We need the piece that ties the two side plates of a leaning robot column together. The plates are 12 mm thick and 76 mm wide, and their inner faces stand 80 mm apart. Take the column's centre line as datum. At the height of your piece each plate has two 5.5 mm holes at ±12 mm and two reamed 6 mm holes at ±21 mm. M5 screws and 6 mm pins come through from outside, and both reach 8 mm past the inner face.

The column is twisted by the load at its tip. Allow 30 N m at each plate, turning in the plane of the plate. Three leads of 4, 4 and 3 mm run down the column, centred 22 mm from mid-gap toward one plate. They must slide freely as it moves. Indoor use, 20 pieces a year.

The piece sets the plates' distance and stops them turning against each other. A plain block does both: 80 mm long, 56 wide and 12 thick, milled from 6061-T6. The width takes the pins at ±21 mm with 4 mm of metal outside each hole.

Each end has two M5 threads, 12 mm deep for 8 mm of screw, and two 6 mm dowel holes, also 12 deep. The screws clamp and the dowels take the twist: 30 N m over 42 mm is 714 N on each, or 25 MPa in a 6 mm pin. The dowel holes are reamed with the plates screwed on, so no play is left.

A 14 mm hole, 22 mm off the middle, passes the three leads side by side with room to slide. Its rims are chamfered by 0.5 mm so that they don't cut the sheaths.

The model, in CadQuery:

```python
"""Column spacer, drawn about its middle: x runs across the plates' width, y up the column's centre line and z from plate to plate."""

import math
import cadquery as cq

THREAD_PITCH = {3: 0.5, 4: 0.7, 5: 0.8, 6: 1, 8: 1.25}
LEAD_IN = 0.5
DOWEL_D = 6
FORK_IN = 40  # inner faces of the column plates, from the middle
SPACER_W = 56
SPACER_T = 12
SPACER_SCREW_X = 12
SPACER_THREAD = 12
SPACER_DOWEL_X = 21  # flush dowels take the twist of the column
SPACER_HOLE_D, SPACER_HOLE_Y = 14, 22  # cable way, and how far it lies off the middle, toward -z


def drill_depth(d, thread):
    return thread + 3 * THREAD_PITCH[d]


def tapped(d, thread):
    """A blind tapped hole from z = 0 down, drilled three pitches past its thread."""
    core, floor = (d - THREAD_PITCH[d]) / 2, drill_depth(d, thread)
    return (
        cq.Workplane("XZ")
        .polyline([(0, 0), (0, -floor - core / math.tan(math.radians(59))), (core, -floor), (core, -thread), (d / 2, -thread), (d / 2, 0)])
        .close()
        .revolve(360, (0, 0, 0), (0, 1, 0))
    )


cable_way = (
    cq.Workplane("XZ", origin=(0, 0, -SPACER_HOLE_Y))
    .circle(SPACER_HOLE_D / 2)
    .extrude(SPACER_T, both=True)
)
spacer = (
    cq.Workplane("XY")
    .box(SPACER_W, SPACER_T, 2 * FORK_IN)
    .cut(cable_way)
    .edges("%CIRCLE")
    .chamfer(LEAD_IN)
)

for i in (-1, 1):
    screw = tapped(5, SPACER_THREAD).translate((i * SPACER_SCREW_X, 0, FORK_IN))
    dowel = (
        cq.Workplane("XY", origin=(i * SPACER_DOWEL_X, 0, FORK_IN))
        .circle(DOWEL_D / 2)
        .extrude(-SPACER_THREAD)
    )
    for hole in (screw, dowel):
        spacer = spacer.cut(hole).cut(hole.mirror("XY"))

result = spacer
```
